Join a stapler's hardened lower jaw, which must not be welded, to the weldable base behind it. One per instrument, 1,000 a year.

Distances run from the wrist centre toward the tip, z up.
- Both pieces have 11.8 mm round spigots, which butt at 10.9 mm. That contact sets the end float of two screws, so nothing else may hold them apart.
- Their shoulders, 12.5 mm across, stand at 5.85 and 28.2 mm. Nothing may project beyond that diameter, as it slides through a cannula.
- The lower jaw has 3 mm sockets in both flanks at 14 and 19.5 mm, z = 0.
- The upper jaw turns on a 1.97 mm cross pin at 26 mm, z = 0, which must be held at its ends. Opening, that jaw needs the space above z = 1.8 from 25.3 mm on.

Clamping pushes the lower jaw toward the tip with up to 180 N, which the pivot pin must not carry. Side load is 5 N at 81.5 mm. Expect steam and washing.

Between an 11.8 mm spigot and a 12.5 mm outside there is room only for a thin tube, so I saw it from 316 tube: 12.5 mm outside, 11.9 mm bore, 0.3 mm wall. It can be welded to the base.

It is 22.05 mm long and stands 0.15 mm clear of both shoulders. The two spigots can then butt as they must.

The hardened jaw is tied by plugs that stand in its sockets and are welded only to the sleeve, through four 3.05 mm holes. On a 0.3 mm wall, 180 N gives 180 / (4 × 3.05 × 0.3), about 50 MPa of bearing if the welds fill the holes. The side load adds less than 15 MPa of bending.

Above z = 1.7 mm the tube is cut back to 25.2 mm so that the upper jaw can open. The flanks run on past the pivot, where 2 mm holes with countersinks let the pin be swaged flush. Holes and cut are machined, and the sleeve is then tumbled and polished.

The part in CadQuery (millimetres):

```python
"""Jaw sleeve. Four welded plugs tie the hardened lower jaw to it, and take the clamping thrust. Its flanks reach on over the upper jaw's pin, which is swaged flush into them.
Its ends stand clear of both shoulders: the lower jaw butts on the base.
Built along z from its rear end, which lies 6 mm from the wrist centre; +z points to the tip, and -x is up."""

import cadquery as cq

SHAFT_D = 12.5
SLEEVE_X = (6, 25.2)
SLEEVE_BORE = 11.9
CORE_END = 28.2
SLEEVE_GAP = 0.15
PLUG_X = (14, 19.5)
PLUG_D = 3
PIVOT_X = 26
PIVOT_HOLE = 2
PIVOT_HEAD = 2.5
DECK = 0.8
GAP = 1
ANVIL_FACE = DECK + GAP

SLEEVE_L, SLEEVE_EAR = CORE_END - SLEEVE_GAP - SLEEVE_X[0], ANVIL_FACE - 0.1

z = PIVOT_X - SLEEVE_X[0]
ear_z = SLEEVE_X[1] - SLEEVE_X[0]

opening = (
    cq.Workplane("XY", origin=(-7, 0, ear_z))
    .box(7 - SLEEVE_EAR, 14, SLEEVE_L - ear_z, centered=(False, True, False))
)
pivot = cq.Workplane("XZ").center(0, z).circle(PIVOT_HOLE / 2).extrude(7, both=True)
plugs = (
    cq.Workplane("XZ")
    .pushPoints([(0, x - SLEEVE_X[0]) for x in PLUG_X])
    .circle((PLUG_D + 0.05) / 2)
    .extrude(7, both=True)
)

sleeve = (
    cq.Workplane("XY")
    .circle(SHAFT_D / 2)
    .circle(SLEEVE_BORE / 2)
    .extrude(SLEEVE_L)
    .cut(opening)
    .cut(pivot)
)
for side in (-1, 1):
    head = cq.Solid.makeCone(
        PIVOT_HEAD / 2,
        PIVOT_HEAD / 2 - 0.5,
        0.5,
        pnt=cq.Vector(0, side * SHAFT_D / 2, z),
        dir=cq.Vector(0, -side, 0),
    )
    sleeve = sleeve.cut(cq.Workplane(obj=head))

result = sleeve.cut(plugs)
```
